This cover closes the guide of a toothed press ram and takes the forward push of its teeth. Heights and widths run from the middle of the head's front face.
- Bolts to that flat face, 56 mm wide and 72 mm tall, by four M6 hexagon screws, 25 mm long, spaced 40 mm across and 56 mm upright about that middle.
- Holds a bronze plate, 18 x 46 x 4 mm with 4 mm corners, whose rubbing face lies 0.5 mm inside the head's face.
- Carries two M6 set screws, 30 mm apart upright, that push on that plate. Each is 20 mm long and is locked by a nut 10 mm across flats.
- Worst load: 4.8 kN forward on the lower set screw.
- Visible, painted, wiped with oily hands.
- Make 3,000 a year.

I cast it in iron: the shape is a block with shallow relief, and iron is cheap and taps well. The outline is 54 x 71 mm, just inside the head's face.

Thickness comes from bending. The lower screw pushes at the middle of a 40 mm span: 4,800 x 40 / 4 = 48 N m. The lower half of the plate, less the tapped hole, is about 29 mm wide and 12 mm thick behind the pocket, so the stress is near 70 N/mm², which iron carries. With the 4 mm pocket that makes 16 mm overall, and it gives each set screw 12 mm of thread. The M6 x 25 screws still reach 9 mm into the head.

The pocket has 0.3 mm of play all round and 4.3 mm corners, so an ordinary end mill cuts it. On the front a panel is sunk 2 mm, leaving a rim and pads for heads and nuts, all level for one facing cut.

The model, in CadQuery:

```python
"""Front plate, lying on its back.

The origin is the middle of the head's front face; on the press Y points up and Z forward.
"""

import math

import cadquery as cq

M6 = 6
M6_CLEAR = 6.6
DRAFT, CHAMFER = 1, 1
BLEND_R = 3
BOLT_PITCH = (40, 56)
PLATE_W, PLATE_H, PLATE_T, PLATE_R = 54, 71, 16, 3
PANEL_RIM, PANEL_DEPTH, PAD_D, FRONT_SCREW_PITCH = 4, 2, 16, 30
WEAR_W, WEAR_H, WEAR_T, WEAR_R, WEAR_PLAY = 18, 46, 4, 4, 0.3  # the bronze plate, and its play in the pocket


def plate_casting():
    """The front plate as cast: a sunk panel round the pads for screw heads and nuts."""
    floor_z = PLATE_T - PANEL_DEPTH
    w, h = PLATE_W / 2 - PANEL_RIM, PLATE_H / 2 - PANEL_RIM
    px, py = BOLT_PITCH[0] / 2, BOLT_PITCH[1] / 2
    r = PAD_D / 2 - 1

    # where the corner pads meet the panel's straight sides
    x = px - math.sqrt(r**2 - (h - py) ** 2)
    y = py - math.sqrt(r**2 - (w - px) ** 2)
    outline = (
        cq.Workplane("XY")
        .moveTo(w, -y)
        .lineTo(w, y)
        .threePointArc((px - r, py), (x, h))
        .lineTo(-x, h)
        .threePointArc((r - px, py), (-w, y))
        .lineTo(-w, -y)
        .threePointArc((r - px, -py), (-x, -h))
        .lineTo(x, -h)
        .threePointArc((px - r, -py), (w, -y))
        .close()
    )
    panel_sketch = cq.Sketch().face(outline.val()).vertices().fillet(BLEND_R)

    floor = cq.Workplane("XY", origin=(0, 0, floor_z))
    screw_pads = (
        floor.rarray(1, FRONT_SCREW_PITCH, 1, 2)
        .circle(PAD_D / 2 + 0.5)
        .extrude(PANEL_DEPTH, taper=10)
    )
    panel = floor.placeSketch(panel_sketch).extrude(PANEL_DEPTH, taper=-10).cut(screw_pads)

    return (
        cq.Workplane("XY")
        .placeSketch(cq.Sketch().rect(PLATE_W, PLATE_H).vertices().fillet(PLATE_R))
        .extrude(PLATE_T, taper=DRAFT)
        .faces(">Z")
        .edges()
        .chamfer(CHAMFER)
        .cut(panel)
        .edges(
            cq.selectors.BoxSelector(
                (-PLATE_W, -PLATE_H, floor_z - 0.01), (PLATE_W, PLATE_H, floor_z + 0.01)
            )
        )
        .fillet(PANEL_DEPTH)
    )


wear_pocket = (
    cq.Workplane("XY")
    .box(WEAR_W + 2 * WEAR_PLAY, WEAR_H + 2 * WEAR_PLAY, WEAR_T, centered=(True, True, False))
    .edges("|Z")
    .fillet(WEAR_R + WEAR_PLAY)
)

plate = (
    plate_casting()
    .cut(wear_pocket)
    .faces("<Z")
    .workplane(origin=(0, 0, 0))
    .rarray(*BOLT_PITCH, 2, 2)
    .hole(M6_CLEAR)
    .faces("<Z")
    .workplane(origin=(0, 0, 0))
    .rarray(1, FRONT_SCREW_PITCH, 1, 2)
    .hole(M6)
)

result = plate
```
